The head of a small paper figure is glued to this part, which closes the torso. It has to come off for repairs, yet people will lift the whole 50 g figure by its head. Datum: the torso's top edge, at the middle of the plan.

- Torso: 0.3 mm card, 43.4 mm square inside, with a 0.35 mm thick seam tab inside one side wall at the back.
- Each side wall has a window 34 mm long, centred, with its top edge 7 mm down.
- Four posts support the part from 0.3 mm below the datum. They start 16.5 mm in front of and behind the middle.
- A motor lies in each window, with its top 12.9 mm down. Its case stands 3.8 mm out of the wall, and an arm turns 12 mm from the wall. The gap above it should be closed.
- A flat frame 40 mm square is glued on top.
- Removal by fingers alone, from outside, many times.
- Lifting load: 0.5 N, with a good margin for jerks.
- 40 a year.

Lifted often and opened by hand, the lid needs a catch, not glue. It is one blank of 0.3 mm card, laser cut, scored and folded, with the catches part of it.

Rims 7 mm deep at front and back locate it with 0.15 mm of play. Across, it is only 42.5 mm wide: the folds of its catches stand 0.3 mm out from its sides, and must end inside the wall's inner face, so that the wall's edge bears on flat card. The seam tab lies behind the tongue, where the lid is 41.3 mm wide and passes it. The top lies on the posts, flush with the torso.

A tongue 30 mm wide hangs at each side and ends 0.5 mm above the motor, which closes the gap. Each tongue has two barbs folded outward at its edges. They reach 1.35 mm past the wall's inner face, under the window's top edge, with 0.3 mm of play at the tip. A pull loads them edgewise: four contacts of 0.3 × 0.3 mm at about 20 MPa hold some 7 N, still to be tested.

The barbs' lower edges slope to lead them in, and their tops rise 10° outward, so a pull draws them further in. Pressing the tongues inward frees the lid. Each shows only 5.4 mm of its height in the window, above the motor and behind the arm, so release by fingers is to be tested with both in place.

The part in build123d (millimetres):

```python
"""Torso lid. Snaps into the torso without glue. With its two tongues pressed in through the side windows, it lifts out with the head. The origin is the middle of its top face, Z is down."""

import math
from build123d import *

CARD = 0.3  # shells, about 230 g/m2
FIT = 0.15  # play on each side where one piece slides into another
FOLD = 2 * CARD  # outside radius of a fold in card
SERVO_WIDTH = 12.2
ENTRY_SHIFT = 5.5
BODY = 44  # legs and torso are square in plan
INSET = BODY - 2 * CARD - 2 * FIT  # what slides inside them
LEG_HEIGHT = 43.5
WAIST_GAP = 1.5
HIP_Z = LEG_HEIGHT + WAIST_GAP
HIP_HEIGHT = 15  # below the torso
TORSO_Z = HIP_Z + HIP_HEIGHT
TORSO_HEIGHT = 59
TORSO_TOP = TORSO_Z + TORSO_HEIGHT
SHOULDER_Z = 100
SIDE_WINDOW_TOP = SHOULDER_Z + ENTRY_SHIFT + SERVO_WIDTH / 2 + 0.4
LID_HEIGHT = 7
TONGUE_WIDTH, TONGUE_END = 30, SHOULDER_Z + SERVO_WIDTH / 2 + 0.5  # the lid's sides close the windows down to the servos
BARB, BARB_LENGTH, BARB_PLAY = 1.5, 4.5, 0.3  # two on each tongue catch under the window's top edge
BARB_HOOK = BARB * math.tan(math.radians(10))  # its tip stands higher than its root, so that a pull draws it further in


def edge(place, turn, distance):
    """The edge of a panel that lies `distance` from its middle; turn 0 is its +Y edge."""
    return place * Rot(0, 0, turn) * Pos(0, distance)


def panel(root, width, length, thick=CARD, taper=0):
    """A flat panel that starts at `root`; `taper` narrows its far edge by that much at each end. Gives its middle."""
    with BuildSketch(Plane(root)) as outline:
        Polygon((-width / 2, 0), (width / 2, 0), (width / 2 - taper, length), (taper - width / 2, length), align=None)
    extrude(outline.sketch, amount=thick)
    return root * Pos(0, length / 2)


def crease(root, width, angle=90, thick=CARD, radius=None):
    """A fold toward the inside, of one thickness' radius unless another is given. Gives the edge where it ends."""
    outside = (radius or thick) + thick
    centre = root * Pos(0, 0, outside)
    with BuildSketch(Plane(root * Rot(90, 0, 0))) as section:
        Rectangle(width, thick, align=(Align.CENTER, Align.MIN))
    revolve(section.sketch, Axis(centre.position, Plane(root).x_dir), angle)
    return centre * Rot(angle, 0, 0) * Pos(0, 0, -outside)


def flange(root, width, length, thick=CARD, taper=0):
    """A square fold and the panel after it. Gives the panel's middle."""
    return panel(crease(root, width, thick=thick), width, length, thick, taper)


def floor(width, depth, thick=CARD):
    """The first panel of a piece, about the origin."""
    return panel(Pos(0, -depth / 2), width, depth, thick)


depth, width, length = INSET - 2 * FOLD, INSET - 2 * FOLD - 2 * CARD, TORSO_TOP - FOLD - TONGUE_END
barb_top = TORSO_TOP - FOLD - SIDE_WINDOW_TOP + BARB_PLAY + BARB_HOOK  # down the tongue
with BuildPart() as lid:
    top = floor(width, depth)
    for turn in (0, 180):
        flange(edge(top, turn, depth / 2), width, LID_HEIGHT - FOLD, taper=1)
    for turn in (90, -90):
        tongue = flange(edge(top, turn, width / 2), TONGUE_WIDTH, length)
        outside = tongue * Pos(0, barb_top + (BARB_LENGTH - length) / 2, CARD) * Rot(0, 180, 0)
        for end in (1, -1):  # folded outward, so that a pull bears on their edges; their slope leads them in
            with BuildSketch(Plane(crease(edge(outside, 90 * end, TONGUE_WIDTH / 2), BARB_LENGTH))):
                with BuildLine():
                    Polyline((end * BARB_LENGTH / 2, 0), (-end * BARB_LENGTH / 2, 0), (-end * (BARB_LENGTH / 2 + BARB_HOOK), BARB), close=True)
                make_face()
            extrude(amount=CARD)

result = lid.part
```
